Each leaf is one layer of one tooth in a twelve-tooth motor stator, 56 mm long. About the shaft axis, the finished ring is shrunk into a 90 mm aluminium bore, potted there with epoxy, and surrounds an eight-pole rotor 53 mm in diameter. An insulating cap at each end of a tooth locates by a 2.35 mm peg at a radius of 41.3 mm. A coil of 125 turns of 0.58 mm wire is wound on every tooth before the ring is closed, and the closed ring is welded along its outside. The field alternates at 327 Hz, and at the peak of 14.5 Nm each tooth takes about 45 N sideways. Some 4 million leaves are needed a year.

Four million a year means a progressive die, and it should deliver packs, not loose leaves. Two half-sheared dimples in the tooth, 1.5 mm across, lock each leaf to the last. In the first leaf of a pack they would also lock it to the pack before, so there the die pierces both right through, as 1.5 mm holes, and the second leaf's dimples lock into these. The program draws the other 111 leaves, and the first when FIRST_LEAF is set to True. I use 0.5 mm M400-50A, 112 leaves to a pack. Strip of 0.35 mm would lose less at 327 Hz but needs 160.

The leaf spans 30 degrees and is open at both sides for winding. A tongue on one flank and a groove on the other, at a radius of 43 mm, align the segments. The tooth is 8 mm wide. Its flux divides in the yoke, which is 5.5 mm deep behind the tooth and 4.2 mm at the seams, less the peg's hole and the weld notches.

The outside is 90.09 mm, for the shrink fit, and the 54 mm bore leaves 0.5 mm to the rotor. Notches 0.5 mm deep keep the weld seams below the fitted surface. A 2.5 mm hole takes the cap's peg.

CAD program (CadQuery, mm):

```python
"""Stator lamination. One leaf of a segment, with two interlocks, notched so that the laser seams stay under the shrink fit."""

import math
import cadquery as cq

HOUSING_BORE = 90
TEETH = 12
STATOR_BORE = 54
SHRINK = 0.09  # the warm housing gains 0.08 on the core; the potting carries the torque too
LEAF, WELD_R = 0.5, 0.5
DIMPLE_D, DIMPLE_H, TOOTH_DIMPLES = 1.5, 0.25, [(31, 0), (36.5, 0)]  # half-sheared, they lock each leaf to the last in the die
FIRST_LEAF = False  # True draws the first leaf of a pack, pierced through so that it doesn't lock to the pack before
TOOTH_W, SLOT_IN, SLOT_OUT, TIP = 8, 28.8, 39.5, (27.4, 5.4)
TONGUE_AT = 43
TONGUE_R = 1
PEG_AT = 41.3
PEG_D = 2.5
SLIP = 0.02


def polar(radius, angle):
    return radius * math.cos(math.radians(angle)), radius * math.sin(math.radians(angle))


def lean(depth, angle):
    return depth * math.tan(math.radians(angle))


def discs(points, radius, height=LEAF):
    return cq.Workplane("XY").pushPoints(points).circle(radius).extrude(height)


SEAM = 180 / TEETH

outer, half = (HOUSING_BORE + SHRINK) / 2, TOOTH_W / 2
side = [(TIP[0] - 4, TIP[1] - lean(4, SEAM)), TIP, (SLOT_IN, half), (SLOT_OUT, half), (SLOT_OUT, lean(SLOT_OUT, SEAM)), (outer, lean(outer, SEAM))]
leaf = (
    cq.Workplane("XY")
    .polyline([(x, -y) for x, y in side] + [(outer + 2, 0)] + side[::-1])
    .close()
    .extrude(LEAF)
    .intersect(discs([(0, 0)], outer))
    .cut(discs([(0, 0)], STATOR_BORE / 2))
    .edges("|Z")
    .filter(lambda e: e.Center().x < SLOT_IN + 0.1 or abs(abs(e.Center().y) - half) < 0.1)
    .fillet(0.3)
    .union(discs([polar(TONGUE_AT, SEAM)], TONGUE_R - SLIP))
    .cut(discs([polar(TONGUE_AT, -SEAM)], TONGUE_R))
    .cut(discs([(PEG_AT, 0)], PEG_D / 2))
    .cut(discs([polar(outer, a) for a in (-SEAM, 0, SEAM)], WELD_R))
)
if FIRST_LEAF:
    leaf = leaf.cut(discs(TOOTH_DIMPLES, DIMPLE_D / 2))
else:
    leaf = leaf.union(discs(TOOTH_DIMPLES, DIMPLE_D / 2, LEAF + DIMPLE_H))
    leaf = leaf.cut(discs(TOOTH_DIMPLES, DIMPLE_D / 2, DIMPLE_H))

result = leaf
```
